One side plate of a 3 kg core that hangs from a fixed axle inside a remote-controlled wheel; it joins axle, motor and cradle, and one is needed a year. From the axle's centre and the plate's inner face, it meets:
an axle clamp with a 26 mm pilot and three M3 threads on a 34 mm circle, one straight down; a gearmotor on the inner face, its shaft 60 mm below the axle with a 12 mm boss, and six M3 threads on a 31 mm circle centred 7 mm above the shaft, the first 30° from the top; two braces with M4 screws at ±38 mm, 24 and 62 mm down; an electronics tray with M3 screws at ±24 mm, 32 mm up; and a cradle whose top lies 105 mm down, with M4 screws from below at ±11 mm, 11 mm inward. Turning parts begin 6.5 mm outside the inner face. The plate carries up to 28 N of hanging weight, 0.9 N m of motor reaction and a 60 N tooth force on the motor's shaft, indoors.

The neighbours lie in two planes at right angles: axle, motor, braces and tray on an upright face, the cradle on a level one. One bend joins them, so I laser-cut 2.28 mm 5052 aluminium, which takes a 2.5 mm inside radius, and turn a 40 mm wide foot inward.

The foot is the loaded spot. 28 N at 12.1 mm from the middle of the sheet, over 40 × 2.28² / 6 = 35 mm³, gives 10 MPa, so the sheet has ample reserve for jolts.

The cradle's screws come from below, and loose nuts would have to be held in the gap under the motor. The foot therefore has two 5.4 mm holes for M4 clinch nuts. The web is 92 mm wide at the braces and narrows to the foot. The clamp's pilot gets a 26.2 mm hole and the motor's boss 12.2 mm, so both are located before their screws go in. Sheet and M4 button heads stand 4.5 mm out, clear of the turning parts.

The part in OpenSCAD (millimetres):

```openscad
/* Motor cheek. The origin is the axle's centre on the inner face; y points up and z outward, so the heights named Z run along y. */

$fn = 96;
eps = 0.01;

PLAY = 0.2;
M3_CLEAR = 3.4;
M4_CLEAR = 4.5;
SHEET = 2.28;
BEND_R = 2.5;
CHEEK_Y = 40;
CHEEK_TOP = 40;
CHEEK_X = 46;
FOOT_W = 40;
FOOT_L = 20;
FOOT_X = 11;
FOOT_Y = 29;
BRACE_Z = -43;
BRACE_H = 58;
BRACE_SCREW_X = 38;
BRACE_PITCH = 38;
CLAMP_PILOT = 26;
CLAMP_PCD = 34;
CLAMP_ANGLES = [60, 180, 300];
MODULE = 1.5;
WHEEL_TEETH = 60;
PINION_TEETH = 20;
MOTOR_Z = -MODULE * (WHEEL_TEETH + PINION_TEETH) / 2;
MOTOR_OFFSET = 7;
MOTOR_PCD = 31;
MOTOR_BOSS = 12;
CRADLE_Z = -105;
CLINCH_HOLE = 5.4;
TRAY_Z = 26;
TRAY_SCREW_X = 24;
TRAY_SCREW_Z = 6;

CORNER_R = 6;
heel = CRADLE_Z + SHEET + BEND_R;

// Places on a circle, clockwise from the top.
function polar(radius, angles) = [for (a = angles) radius * [sin(a), cos(a)]];

function steps(count, first = 0) = [for (k = [0 : count - 1]) first + k * 360 / count];

BRACE_HOLES = [for (i = [-1, 1], j = [-1, 1]) [i * BRACE_SCREW_X, BRACE_Z + j * BRACE_PITCH / 2]];

module holes(places, d) {
    for (p = places)
        translate(p)
            circle(d = d);
}

module outline() {
    half = [
        [FOOT_W / 2, heel],
        [FOOT_W / 2, heel + 8],
        [CHEEK_X, BRACE_Z - BRACE_H / 2 - 3],
        [CHEEK_X, -8],
        [33, 20],
        [33, CHEEK_TOP]
    ];
    offset(r = -CORNER_R) offset(delta = CORNER_R)
        offset(r = CORNER_R) offset(delta = -CORNER_R)
            polygon(concat(half, [for (i = [len(half) - 1 : -1 : 0]) [-half[i][0], half[i][1]]]));
    // The corners at the bend stay square.
    translate([-FOOT_W / 2, heel])
        square([FOOT_W, 8]);
}

// The flat of the cheek down to its bend.
module cheek_web() {
    difference() {
        outline();
        circle(d = CLAMP_PILOT + PLAY);
        holes(polar(CLAMP_PCD / 2, CLAMP_ANGLES), M3_CLEAR);
        holes([for (i = [-1, 1]) [i * TRAY_SCREW_X, TRAY_Z + TRAY_SCREW_Z]], M3_CLEAR);
        holes(BRACE_HOLES, M4_CLEAR);
        translate([0, MOTOR_Z]) {
            circle(d = MOTOR_BOSS + PLAY);
            translate([0, MOTOR_OFFSET])
                holes(polar(MOTOR_PCD / 2, steps(6, 30)), M3_CLEAR);
        }
    }
}

// The bend and the foot from the side: y to the right, z up.
module foot_profile() {
    translate([heel, -BEND_R])
        intersection() {
            difference() {
                circle(BEND_R + SHEET);
                circle(BEND_R);
            }
            translate([-10, 0])
                square(10);
        }
    // A short flat laps into the web.
    translate([heel, 0])
        square([eps, SHEET]);
    translate([CRADLE_Z, -FOOT_L])
        square([SHEET, FOOT_L - BEND_R]);
}

difference() {
    union() {
        linear_extrude(SHEET)
            cheek_web();
        rotate([90, 0, 90])
            linear_extrude(FOOT_W, center = true)
                foot_profile();
    }
    for (i = [-1, 1])
        translate([i * FOOT_X, CRADLE_Z, FOOT_Y - CHEEK_Y])
            rotate([90, 0, 0])
                cylinder(d = CLINCH_HOLE, h = 3 * SHEET, center = true);
}
```
